- Joins a small servo motor to a greased strain wave gearhead, and houses a holding brake.
- Datum: the gearhead's rear face, z toward the motor.
- Gearhead: recess 62 x 4.5 mm; M5 threads at 39 mm radius, at 20°, 160°, 200° and 340°. An O-ring 66 x 1.5 mm lies in a groove in its rear face, and needs a plain face to seal against.
- Motor, 60 mm square: spigot 50 x 3 mm, four M5 on 70 mm at 45°, shaft 14 x 30 mm.
- Brake: 48 x 14 mm, three M3 on 42 mm, 0.6 Nm, with a 3 mm lead. It must stay dry.
- A 26 mm hub on the shaft is there to seal on.
- Motor and adapter come off the gearhead as one unit.
- A cable clip needs M4 on the rim, at -52° and z = 22.
- 100 a year.

The brake decides the layout. It sits right at the motor's face, and a 26 x 37 x 7 lip seal sits at the gearhead's end, so grease stops before it reaches the brake. With a 4 mm recess for the motor's spigot, this fits into 32 mm of length plus a 4 mm spigot.

The part is turned from 6061-T6, 92 mm across. The gearhead spigot has only 0.02 mm of play in its recess, because it and the motor's seat set the shaft's running centre.

The four screws to the gearhead have their heads sunk 10 mm. At 39 mm radius and 20° they lie just outside the motor's 60 mm square, so a key reaches them with the motor in place. A slot 5 mm wide and 10 mm deep lets the brake's lead out past the motor's side. Three M3 threads hold the brake, and the rim has the M4 for the clip.

The part in FreeCAD (millimetres):

```python
"""Wrist adapter. The seal lies toward the gearhead, so that the brake runs dry."""

import math

import FreeCAD as App
import Part
from FreeCAD import Vector

PITCH = {3: 0.5, 4: 0.7, 5: 0.8, 6: 1.0, 8: 1.25, 10: 1.5, 12: 1.75}
CORE = {3: 2.5, 4: 3.3, 5: 4.2, 6: 5.0, 8: 6.8, 10: 8.5, 12: 10.2}
CLEAR = {3: 3.4, 4: 4.5, 5: 5.5, 6: 6.6, 8: 9.0, 10: 11.0, 12: 13.5, 16: 18.0}
SINK = {3: 6.5, 5: 9.5, 6: 11.0, 8: 14.0, 10: 18.0}  # counterbores for ISO 4762 heads
LEAD = 0.5  # lead-in chamfer
EDGE = 1.0  # chamfer of outside edges
TAP_RUN = 2  # pitches drilled beyond a thread


def ring(count, circle, start=0.0):
    """Points evenly spaced on a circle of that diameter."""
    return [polar(circle / 2, start + 360 * k / count) for k in range(count)]


def polar(radius, angle):
    return (radius * math.cos(math.radians(angle)), radius * math.sin(math.radians(angle)))


HAND_CLIP_SCREW = 4
SEAL_W = 7
WRIST_SERVO_CIRCLE, WRIST_SERVO_SPIGOT = 70, 50  # too short for a brake of its own
BRAKE_D = 48
BRAKE_L = 14
BRAKE_HOLES = ring(3, 42, 60)
BRAKE_THREAD = 7
MOTOR_SEAT = 4  # depth of the recess for a motor's spigot
GEAR_REAR_D = 62
GEAR_REAR_HOLES = [polar(39, a) for a in (20, 160, 200, 340)]  # reached with the motor in place
MOTOR_THREAD = {8: 17.5, 6: 12, 5: 12}
DISC_D = 92
WRIST_ADAPTER_L, WRIST_ADAPTER_BORE, WRIST_ADAPTER_SINK = 32, 32, 10
WRIST_SPIGOT_L, WRIST_SPIGOT_PLAY, WRIST_SPIGOT_LEAD = 4, 0.02, 0.3
WRIST_SEAL_D = 37
BRAKE_Z = WRIST_ADAPTER_L - MOTOR_SEAT - BRAKE_L
BRAKE_WAY_R, BRAKE_WAY_W, BRAKE_WAY_DEPTH = 36, 5, 10  # the brake's lead leaves under the motor's flange
HAND_CLIP_ANGLE, HAND_CLIP_Z, HAND_CLIP_THREAD = -52, 22, 6.1
DOWN = Vector(0, 0, -1)


def spots(points, z):
    return [Vector(x, y, z) for x, y in points]


def hole(shape, places, d, depth, direction=DOWN):
    for place in places:
        shape = shape.cut(Part.makeCylinder(d / 2, depth, place, direction))
    return shape


def tapped(shape, places, m, depth, direction=DOWN):
    shape = hole(shape, places, m, depth, direction)
    return hole(shape, places, CORE[m], depth + TAP_RUN * PITCH[m], direction)


def turned(points):
    """Revolves an outline of (diameter, z) or (diameter, z, chamfer) about z."""
    outline = [Vector(d / 2, 0, z) for d, z in broken(points)]
    section = Part.Face(Part.makePolygon(outline + outline[:1]))
    return section.revolve(Vector(0, 0, 0), Vector(0, 0, 1), 360)


def broken(points):
    """The outline with its chamfers worked in."""
    out = []
    for before, here, after in zip([points[-1], *points], points, [*points[1:], points[0]]):
        for other in (before, after) if len(here) == 3 else (None,):
            share = here[2] / math.hypot((other[0] - here[0]) / 2, other[1] - here[1]) if other else 0
            out.append(tuple(here[k] + share * (other[k] - here[k]) if other else here[k] for k in (0, 1)))
    return out


WRIST_SPIGOT = [(GEAR_REAR_D - WRIST_SPIGOT_PLAY, -WRIST_SPIGOT_L, WRIST_SPIGOT_LEAD), (GEAR_REAR_D - WRIST_SPIGOT_PLAY, 0)]
WRIST_RIM = [(DISC_D, 0, LEAD), (DISC_D, WRIST_ADAPTER_L, EDGE)]
WRIST_SEATS = [(WRIST_SERVO_SPIGOT, WRIST_ADAPTER_L, LEAD), (WRIST_SERVO_SPIGOT, BRAKE_Z + BRAKE_L), (BRAKE_D, BRAKE_Z + BRAKE_L, LEAD), (BRAKE_D, BRAKE_Z), (WRIST_ADAPTER_BORE, BRAKE_Z),
               (WRIST_ADAPTER_BORE, SEAL_W - WRIST_SPIGOT_L)]
WRIST_SEAL_SEAT = [(WRIST_SEAL_D, SEAL_W - WRIST_SPIGOT_L), (WRIST_SEAL_D, -WRIST_SPIGOT_L, LEAD)]
WRIST_ADAPTER_SECTION = WRIST_SPIGOT + WRIST_RIM + WRIST_SEATS + WRIST_SEAL_SEAT
HAND_CLIP_FACE = Vector(*polar(DISC_D / 2, HAND_CLIP_ANGLE), HAND_CLIP_Z)
HAND_CLIP_INWARD = Vector(*polar(-1, HAND_CLIP_ANGLE), 0)


def brake_way_outline(z):
    r = BRAKE_WAY_W / 2
    x1, x2 = BRAKE_D / 2 - r, BRAKE_WAY_R - r
    return Part.Face(Part.Wire([
        Part.LineSegment(Vector(x1, -r, z), Vector(x2, -r, z)).toShape(),
        Part.Arc(Vector(x2, -r, z), Vector(x2 + r, 0, z), Vector(x2, r, z)).toShape(),
        Part.LineSegment(Vector(x2, r, z), Vector(x1, r, z)).toShape(),
        Part.Arc(Vector(x1, r, z), Vector(x1 - r, 0, z), Vector(x1, -r, z)).toShape(),
    ]))


p = turned(WRIST_ADAPTER_SECTION)
p = tapped(p, spots(ring(4, WRIST_SERVO_CIRCLE, 45), WRIST_ADAPTER_L), 5, MOTOR_THREAD[5])
p = hole(p, spots(GEAR_REAR_HOLES, WRIST_ADAPTER_L), CLEAR[5], WRIST_ADAPTER_L)
p = hole(p, spots(GEAR_REAR_HOLES, WRIST_ADAPTER_L), SINK[5], WRIST_ADAPTER_SINK)
p = tapped(p, spots(BRAKE_HOLES, BRAKE_Z), 3, BRAKE_THREAD)
p = p.cut(brake_way_outline(WRIST_ADAPTER_L).extrude(DOWN * BRAKE_WAY_DEPTH))
p = tapped(p, [HAND_CLIP_FACE], HAND_CLIP_SCREW, HAND_CLIP_THREAD, HAND_CLIP_INWARD)

result = p.removeSplitter()
Part.show(result)
```
